Two axes cross in this housing, the last moving one before a robot's tool flange. Datum: their crossing; x is the bend axis, y the tool axis.

Left, a reducer's hub of 56 mm ends at x = -31; 12 M3 screws on 48 come from inside. Right, at x = 41, a hollow shaft has a 56 spigot, 3 long, and 6 M3 on 64; leads enter through it. In front, a 62 mm reducer with its adapter plate seats at y = 68, on 8 M3 on 56. A 40 mm square motor, 54 over corners, reaches back from there to y = -37 with its plugs. A lip seal 65 x 5 closes the front, and the tool flange turns from y = 106.

The body swings ±115° in a fork 86 wide, whose root is 74 behind the crossing and 119 high. Peak torque 70 N m; 10 kg on the flange. Dust and spatter. Annual quantity 300.

The outside is two crossing rounds: a drum of radius 48 about the bend axis and a snout of radius 37 to 38 along the tool axis. The drum is 82 mm wide, which leaves 2 mm on each side of the fork. The slim snout lets the body swing past 90° without touching the fork's root.

It is sand cast in A356 round one core, heat treated to T6, and milled from both sides and the front. Weight here loads every axis behind it, so walls are thin: about 7 mm in the drum and 6 mm round the reducer. There, 70 N m on a ring of 74 over 62 mm is 3.5 MPa.

The left hub bears on a 6 mm wall. A 56 mm bore from the right reaches that wall, so its screws go in before the hollow shaft closes the hole. The motor's way is milled 44 mm square with R 8 corners, 2 mm clear of the motor's flats and 0.8 mm of its corners. The front ends at y = 105, 1 mm short of the flange.

The part in build123d (millimetres):

```python
"""Wrist body."""

import math
from functools import cache
from typing import NamedTuple
from build123d import *

STOCK = 3  # left on the faces of a casting that are machined
PITCH = {3: 0.5, 4: 0.7, 5: 0.8, 6: 1, 8: 1.25, 10: 1.5, 12: 1.75, 16: 2}
CLEARANCE = {3: 3.4, 4: 4.5, 5: 5.5, 6: 6.6, 8: 9, 10: 11, 16: 17.5}
X = Vector(1, 0, 0)
Y = Vector(0, 1, 0)
PLAN = Plane.XY  # sketched in x and y, drawn out along +z
SIDE = Plane.YZ  # sketched in y and z, drawn out along +x
AHEAD = Plane.ZX  # sketched in z and x, drawn out along +y


def polar(radius, angle, centre=(0, 0)):
    return centre[0] + radius * math.cos(math.radians(angle)), centre[1] + radius * math.sin(math.radians(angle))


def xyz(vector):
    return [round(c, 3) for c in vector]


def outline(corners, plane=PLAN):
    """A sketch through corners (u, v), or (u, v, radius) where one is rounded."""
    turn = sum(a[0] * b[1] - a[1] * b[0] for a, b in zip(corners, [*corners[1:], corners[0]]))
    face = Face(Wire.make_polygon([corner[:2] for corner in corners[:: 1 if turn > 0 else -1]]))
    for u, v, *radius in corners:
        if radius:
            face = face.fillet_2d(radius[0], [face.vertices().sort_by_distance((u, v, 0))[0]])
    return plane * face


def oblong(u0, u1, v0, v1, *radius):
    return [(u0, v0, *radius), (u1, v0, *radius), (u1, v1, *radius), (u0, v1, *radius)]


def centred(size, at=(0, 0), *radius):
    return oblong(at[0] - size[0] / 2, at[0] + size[0] / 2, at[1] - size[1] / 2, at[1] + size[1] / 2, *radius)


def prism(corners, start, end, plane=PLAN):
    return Solid.extrude(outline(corners, plane.offset(start)), plane.z_dir * (end - start))


def spun(corners, plane=PLAN):
    """Corners (radius, height) revolved about the plane's normal."""
    return Solid.revolve(outline(corners, Plane(plane.origin, plane.x_dir, -plane.y_dir)), 360, Axis(plane.origin, plane.z_dir))


def rod(d, start, end, plane=PLAN, at=(0, 0)):
    return Solid.make_cylinder(d / 2, abs(end - start), Plane(plane.from_local_coords((*at, min(start, end))), plane.x_dir, plane.z_dir))


def cut(*solids):
    add(list(solids), mode=Mode.SUBTRACT)


def bolt_circle(count, d, level=0, plane=PLAN, start=0, centre=(0, 0)):
    return [plane.from_local_coords((*polar(d / 2, start + 360 * k / count, centre), level)) for k in range(count)]


class Seat(NamedTuple):
    """A round cut: the middle of its floor, the way that it opens, its diameter and height, and its lead-in."""

    at: Vector
    way: Vector
    d: float
    height: float
    lead: float = 0

    def solids(self):
        r, h = self.d / 2, self.height
        mouth = [(r, h - self.lead), (r + self.lead, h)] if self.lead else [(r, h)]
        return [spun([(0, 0), (r, 0), *mouth, (0, h)], Plane(self.at, z_dir=self.way))]


class Holes(NamedTuple):
    """Holes from their mouths against the way that they open. Tapped ones stand at the major diameter for the length of the thread."""

    mouths: list
    way: Vector
    d: float
    depth: float
    thread: float = 0
    pitch: float = 0

    def solids(self):
        r, core = self.d / 2, (self.d - self.pitch) / 2
        step = [(r, -self.thread), (core, -self.thread), (core, -self.depth)] if 0 < self.thread < self.depth else [(r, -self.depth)]
        return [spun([(0, 0), (r, 0), *step, (0, -self.depth)], Plane(mouth, z_dir=self.way)) for mouth in self.mouths]

    def places(self, frame, lift=0):
        """Where the screws stand, with their heads so far off the mouths; or under the far ends, if lift is None."""
        way, reach = (-self.way, self.depth) if lift is None else (self.way, lift)
        return [frame * Plane(mouth + way * reach, z_dir=way).location for mouth in self.mouths]

    def threads(self):
        return [{"male": False, "d": self.d, "pitch": self.pitch, "from": xyz(mouth), "to": xyz(mouth - self.way * self.thread)} for mouth in self.mouths]


def tapped(mouths, way, size, length, through=False):
    return Holes(mouths, way, size, length if through else length + 3 * PITCH[size], length, PITCH[size])


def clear(mouths, way, size, depth):
    return Holes(mouths, way, CLEARANCE[size], depth)


def zero_mark(mouth, way, depth=5):
    """A notch in the rim of a link; at an axis's zero it lines up with its neighbour's."""
    return Holes([mouth], way, 3, depth)


def machine(*features):
    for feature in features:
        cut(*feature.solids())


class Servo(NamedTuple):
    """A servo motor; its flange is z = 0, and its shaft points to +z."""

    frame: float
    corner_d: float
    ends: tuple  # of flange, stator, brake and encoder
    pilot_d: float
    pilot_h: float
    circle: float
    screw: int
    shaft_d: float
    shaft_l: float
    end_screw: int
    key: tuple  # width, length, depth in the shaft, depth in the hub
    rotor_d: float
    cap_d: float


SMALL = Servo(40, 54, (5, 54, 80, 98), 30, 2.5, 46, 3, 8, 16, 3, (2, 8, 1.2, 1), 22, 34)  # 40 frame, 100 W


class Harmonic(NamedTuple):
    """A strain wave reducer: its flange, with through holes, and its hub, with tapped ones."""

    flange_d: float
    flange_t: float
    flange_screws: tuple  # count, circle, size
    pilot_d: float
    hub_d: float
    hub_screws: tuple


SHG17 = Harmonic(80, 9, (12, 74, 3), 66, 56, (12, 48, 3))  # with an input shaft, at J5
CSD17 = Harmonic(62, 22, (8, 56, 3), 44, 34, (6, 22, 4))  # flat, at J6
J5_OUTPUT_X = -31
WRIST_R, WRIST_X, WRIST_WALL, SNOUT_R, SNOUT_Y = 48, 41, 6, 37, 105
J6_MOTOR_Y = 68
STUB_SCREWS = (6, 64)
J6_SEAL = (45, 65, 5)  # it is pressed to a shoulder, and the flange's neck runs on 2 past it
J6_POCKET, J6_POCKET_Y = (SMALL.frame + 4, 8), 28  # side and corner of the milled way for the motor, and where it opens into the cored room
WRIST_SIDES = [Seat(X * (s * WRIST_X), X * s, 2 * WRIST_R + 6, STOCK) for s in (-1, 1)]
J5_PILOT = Seat(X * J5_OUTPUT_X, -X, SHG17.hub_d, WRIST_X + J5_OUTPUT_X, 0.5)
STUB_BORE = Seat(X * (J5_OUTPUT_X + WRIST_WALL), X, SHG17.hub_d, WRIST_X - J5_OUTPUT_X - WRIST_WALL, 0.5)
J5_HUB_HOLES = clear(bolt_circle(*SHG17.hub_screws[:2], J5_OUTPUT_X, SIDE), -X, SHG17.hub_screws[2], WRIST_WALL)
STUB_THREADS = tapped(bolt_circle(*STUB_SCREWS, WRIST_X, SIDE, 30), X, 3, 7)
SNOUT_FACE = Seat(Y * SNOUT_Y, Y, 2 * SNOUT_R + 4, STOCK)
J6_SEAL_SEAT = Seat(Y * (SNOUT_Y - J6_SEAL[2]), Y, J6_SEAL[1], J6_SEAL[2], 0.5)
J6_BORE = Seat(Y * J6_MOTOR_Y, Y, CSD17.flange_d, J6_SEAL_SEAT.at.Y - J6_MOTOR_Y, 0.3)
J6_THREADS = tapped(bolt_circle(*CSD17.flange_screws[:2], J6_MOTOR_Y, AHEAD, 22.5), Y, CSD17.flange_screws[2], 10)
WRIST_MARKS = [zero_mark(Vector(WRIST_X, 0, WRIST_R - 1), X, 8), zero_mark(Vector(0, SNOUT_Y, SNOUT_R), Y, 8)]


@cache
def wrist_skin():
    side = WRIST_X + STOCK
    with BuildPart() as skin:
        add(spun([(0, -side), (WRIST_R - 1, -side), (WRIST_R, 0), (WRIST_R - 1, side), (0, side)], SIDE))
        add(spun([(0, 0), (SNOUT_R + 1, 0), (SNOUT_R, SNOUT_Y + STOCK), (0, SNOUT_Y + STOCK)], AHEAD))
    return skin.part


@cache
def wrist_room():
    with BuildPart() as room:
        floor, port = STUB_BORE.at.X + STOCK, SHG17.hub_d / 2 - STOCK
        add(spun([(0, floor), (WRIST_R - WRIST_WALL - 1, floor, 5), (WRIST_R - WRIST_WALL - 1, WRIST_X - 11, 5), (port, WRIST_X - 11), (port, WRIST_X + 12), (0, WRIST_X + 12)], SIDE))
        add(prism(centred((J6_POCKET[0] - 2 * STOCK,) * 2, (0, 0), J6_POCKET[1]), 0, J6_MOTOR_Y + 10, AHEAD))
        add(rod(J6_BORE.d - 2 * STOCK, J6_MOTOR_Y + STOCK, SNOUT_Y + 12, AHEAD))
    return room.part


with BuildPart() as body:
    add(wrist_skin())
    cut(wrist_room())
    cut(prism(centred((J6_POCKET[0],) * 2, (0, 0), J6_POCKET[1]), J6_POCKET_Y, J6_MOTOR_Y, AHEAD))
    machine(*WRIST_SIDES, J5_PILOT, STUB_BORE, J5_HUB_HOLES, STUB_THREADS, SNOUT_FACE, J6_SEAL_SEAT, J6_BORE, J6_THREADS, *WRIST_MARKS)

result = body.part
```
